Please design the cap that keeps a wheel bearing in the end of a crawler's rear axle tube. It comes off whenever a shaft is changed at the trackside.

Measure outward from the shoulder of the tube's 16.5 mm collar. The tube's male M14 x 0.5 thread runs from 1.0 to 4.2 mm, and the tube ends at 5.0 mm. The bearing's outer face is at 5.8 mm. Its outer ring is 11 mm outside and 9.9 inside at the face, and the seal within it lies 0.2 mm deeper; its inner ring turns. A 6.4 mm neck turns with the wheel and passes out through the cap; at 7.25 mm it widens to 13.3 mm. A side knock pushes the bearing outward with 50 N. Expect mud and water. The yearly need is 300.

The cap has to press on the outer ring and on nothing else. I turn it from 6061 bar as a ring 16 mm across, from 0.3 to 6.8 mm. Its lip meets the bearing while 0.3 mm is still open at the collar, so the screw force always reaches the bearing.

The lip is 1 mm thick with a 9 mm hole. That covers the outer ring all round, reaches 0.45 mm over the sunk seal without touching it, and clears the turning neck by 1.3 mm. The wheel's wider part stays 0.45 mm away. In shear, 50 N on the lip is 50/(π x 11 x 1) = 1.4 MPa.

The thread ends in a plain 13.5 mm bore, 0.8 mm long, which keeps the lip clear of the tap. Two flats, 15 mm apart and 2.5 long, take a spanner. Where they reach over the thread the wall is only 0.5 mm, so the cap wants light tightening. Low-strength threadlocker has to keep it there, for after 0.9 of a turn back it would rub on the wheel's wider part.

CAD program (build123d, mm):

```python
"""Bearing cap. z runs outward along the axle from the vehicle's middle; the collar's shoulder, from which the brief measures, is at z = 81.5."""

from math import dist
from build123d import *

EDGE = 0.3  # lead-in chamfer
FINE_PITCH = 0.5
TAP_LEAD = 0.8  # a fine thread ends in a plain pilot this long, so that it stays clear of the tap's last turns
REAR_COLLAR = (71.5, 81.5)
REAR_NOSE_D = 14
REAR_END = 87.3
NOSE_END = REAR_END - TAP_LEAD
RETAINER_D, RETAINER_AF, RETAINER_LIP, RETAINER_FLATS_L = 16, 15, (9, 1), 2.5  # outside diameter, width across the spanner flats, lip (hole, thickness), length of the flats
RETAINER_OUTSIDE = [(RETAINER_D, REAR_COLLAR[1] + 0.3, REAR_END + RETAINER_LIP[1])]
RETAINER_INSIDE = [(REAR_NOSE_D, RETAINER_OUTSIDE[0][1], NOSE_END), (REAR_NOSE_D - FINE_PITCH, NOSE_END, REAR_END), (RETAINER_LIP[0], REAR_END, RETAINER_OUTSIDE[0][2])]
DOWN = (Align.CENTER, Align.CENTER, Align.MAX)


def contour(lands, hollow=False, edge=EDGE):
    """The (radius, z) corners of a row of lands, with the edges that stand out chamfered."""
    points, out = [], -1 if hollow else 1
    for k, (d, z0, z1) in enumerate(lands):
        for z, way, other in ((z0, 1, lands[k - 1] if k else None), (z1, -1, lands[k + 1] if k + 1 < len(lands) else None)):
            step = 2 * edge if other is None else out * (d - other[0]) / 2 * (abs(other[1 + (way > 0)] - z) < 1e-6)
            c = min(edge, step / 2, (z1 - z0) / 4) if other is None or step > 0.3 and not hollow else 0
            points += [(d / 2 - out * c, z), (d / 2, z + way * c)][::way]
    return [p for k, p in enumerate(points) if not k or dist(p, points[k - 1]) > 1e-6]


def lathe_section(outside, inside=None, edge=EDGE):
    """Half the section of a turned piece, to be revolved about z."""
    outer = contour(outside, edge=edge)
    first, last = outer[0][1], outer[-1][1]
    inner = contour(inside, True, edge) if inside else [(0, first), (0, last)]
    if inner[0][1] > first + 1e-6:
        inner = [(0, first), (0, inner[0][1]), (inside[0][0] / 2, inner[0][1])] + inner[2:]
    if inner[-1][1] < last - 1e-6:
        inner = inner[:-2] + [(inside[-1][0] / 2, inner[-1][1]), (0, inner[-1][1]), (0, last)]
    return Face(Wire.make_polygon([(r, 0, z) for r, z in outer + inner[::-1]]))


with BuildPart() as cap:
    revolve(lathe_section(RETAINER_OUTSIDE, RETAINER_INSIDE, edge=0.2), Axis.Z)
    for way in (1, -1):
        with Locations((way * (RETAINER_AF / 2 + 1), 0, RETAINER_OUTSIDE[0][2])):
            Box(2, RETAINER_D, RETAINER_FLATS_L, align=DOWN, mode=Mode.SUBTRACT)

result = cap.part
```
